This ornament finishes the shirt front of a robot that serves coffee, and hides the lower edge of its neck opening. It is centred on a gently curved chest, 402 mm above the counter. The opening's edge crosses the middle about 2 mm above that centre, so only the 2.5 mm plastic cover below it is fixed to hold on to; the collar piece above must stay free. A 4.2 mm hole in the cover, 5 mm below the centre, may locate the part. Raised piping runs up both sides, no nearer than 47 mm to the middle. Guests may touch it, and it is wiped daily. Sixty a year are wanted.

The shape is free on the front and bound at the back. At 88 × 50 mm the bow stays 3 mm clear of the piping on each side and covers the lower edge of the opening. Its back is cut to the chest's own curve, with 0.04 mm left for glue. Wings rounded behind too would not close the rim: the chest leans back above the centre, so their upper edges would stand up to 11 mm off it, in a gap that shows from above and gathers dirt. So each wing runs straight back from its whole outline, by about 11 mm at the top, to meet the curve.

A 4 mm peg, 5 mm below the centre, enters the cover's hole. It sets the height while the glue cures, but one round peg does not stop the bow from turning, so it has to be levelled by eye. Glue goes only on the part below the opening, so the collar stays free.

The wings swell to about 16 mm off the chest and thin out to 12 mm at most at their tips, with a tapering groove in each as a pleat and a rounded knot between them. Sintered PA12, painted dark, makes this in one piece without a mould.

CAD program (build123d, mm):

```python
"""Bow tie. The chest's curve is cut out of its back, and a peg locates it. The origin is the bow's centre, 2.4 mm in front of the chest; y points up, and z away from the chest."""

import math
from functools import cache
from build123d import *

GLUE_LINE = 0.04
CHEST = ((120, -80, 54, 111, 3.3, 3.3), (155, -91, 48, 111, 3.3, 3.3), (195, -116, 42, 119, 2.9, 3), (242, -159, 31, 135, 2.6, 2.7), (298, -198, 15, 146, 2.4, 2.5),
         (350, -213, -3, 140, 2.5, 2.5), (400, -209, -22, 127, 2.6, 2.6), (440, -197, -48, 109, 2.6, 2.5), (469, -181, -82, 80, 2.4, 2.3), (483, -160, -126, 30, 2, 2))
BOW_AT, BOW_W, BOW_H = (0, -211, 402), 88, 50
BOW_PEG_D, BOW_PEG_DROP = 4, 5
BOW_BACK = 14  # the wings run back so far before the cut; the chest lies up to 11.2 mm behind their outline


def section(y0, z0, y1, z1, half, n0, n1):
    """Points on the +x half of a superellipse from (y1, z1) to (y0, z0). n is 2 for an ellipse, and more for a fuller end."""
    middle, across, points = Vector(0, y0 + y1, z0 + z1) / 2, Vector(0, y1 - y0, z1 - z0) / 2, []
    for k in range(25):
        c, s = math.cos(k * math.pi / 24), abs(math.sin(k * math.pi / 24))
        n = n1 if c > 0 else n0
        points.append(middle + (Vector(half * s, 0, 0) + across * c) / (abs(c) ** n + s ** n) ** (1 / n))
    return points


def faired(rows, steps=3):
    """More rows, on cubic splines through the given ones."""
    rows = [(*r, 2, 2)[:7] for r in rows]
    last, out = len(rows) - 1, []
    slopes = [[b - a for a, b in zip(rows[max(k - 1, 0)], rows[max(k, 1)])] for k in range(last + 1)]
    for k in list(range(1, last)) * 20:
        slopes[k] = [(3 * (b - a) - p - q) / 4 for a, b, p, q in zip(rows[k - 1], rows[k + 1], slopes[k - 1], slopes[k + 1])]
    for i in range(last * steps + 1):
        k = min(i // steps, last - 1)
        t = i / steps - k
        out.append([a + t * t * (3 - 2 * t) * (b - a) + t * (1 - t) * (p * (1 - t) - q * t) for a, b, p, q in zip(rows[k], rows[k + 1], slopes[k], slopes[k + 1])])
    return out


def inset(rows, wall):
    """The rows moved inward by a wall; the first and last stay in their planes."""
    out = []
    for k, row in enumerate(rows):
        a, b = rows[max(k - 1, 0)], rows[min(k + 1, len(rows) - 1)]
        ends = []
        for i, way in ((0, 1), (2, -1)):
            normal = Vector(b[i + 1] - a[i + 1], a[i] - b[i]) if 0 < k < len(rows) - 1 else Vector(row[2] - row[0], row[3] - row[1])
            point = Vector(row[i], row[i + 1]) + normal.normalized() * way * wall
            ends += [point.X, point.Y]
        run, moved = (Vector(q[0] + q[2] - p[0] - p[2], q[1] + q[3] - p[1] - p[3]) / 2 for p, q in ((a, b), (row, ends)))
        flare = (b[4] - a[4]) / run.length
        out.append((*ends, row[4] - wall * min(math.hypot(1, flare), 3) + flare * moved.dot(run.normalized()), *row[5:]))
    return out


@cache
def skin(rows, wall=0):
    """The smooth solid through the rows; with a wall, the room inside it."""
    side = Face.make_surface_from_array_of_points([section(*r) for r in inset(faired(rows), wall)], tol=0.03, min_deg=3, max_deg=3)
    caps = [Face(Wire([e, e.mirror(Plane.YZ)])) for e in side.edges() if e.center().X > 1]
    return Solid(Shell([side, side.mirror(Plane.YZ), *caps])).fix()


def level(rows):
    return tuple((front, z, back, z, *rest) for z, front, back, *rest in rows)


def rod(d, z0, z1, on=Plane.XY):
    return Solid.make_cylinder(d / 2, z1 - z0, on.offset(z0))


def cut(*solids):
    add(list(solids), mode=Mode.SUBTRACT)


def bow_place():
    return Pos(*BOW_AT) * Rot(90, 0, 0)


with BuildPart() as bow:
    for share, height, depth in ((0.05, 0.26, 6), (0.3, 0.5, 10), (0.62, 0.85, 12), (0.9, 1, 9), (1, 0.9, 4)):
        with BuildSketch(Plane.YZ.offset(share * BOW_W / 2)):  # rounded in front, and straight back into the chest
            Ellipse(height * BOW_H / 2, depth)
            Rectangle(BOW_W, BOW_BACK, align=(Align.CENTER, Align.MAX), mode=Mode.SUBTRACT)
            Rectangle(height * BOW_H, BOW_BACK, align=(Align.CENTER, Align.MAX))
    loft()
    with BuildSketch(Plane.YZ.offset(6)), Locations((0, 8)):
        Circle(2.5)
    with BuildSketch(Plane.YZ.offset(36)), Locations((0, 17)):
        Circle(5.5)
    loft(mode=Mode.SUBTRACT)
    mirror(about=Plane.YZ)
    with BuildPart() as knot:
        Box(13, 17, 22)
        fillet(knot.edges(), 4)
    cut(bow_place().inverse() * skin(level(CHEST), -GLUE_LINE))
    add(Pos(0, -BOW_PEG_DROP) * rod(BOW_PEG_D, -8, 1))

result = bow.part
```
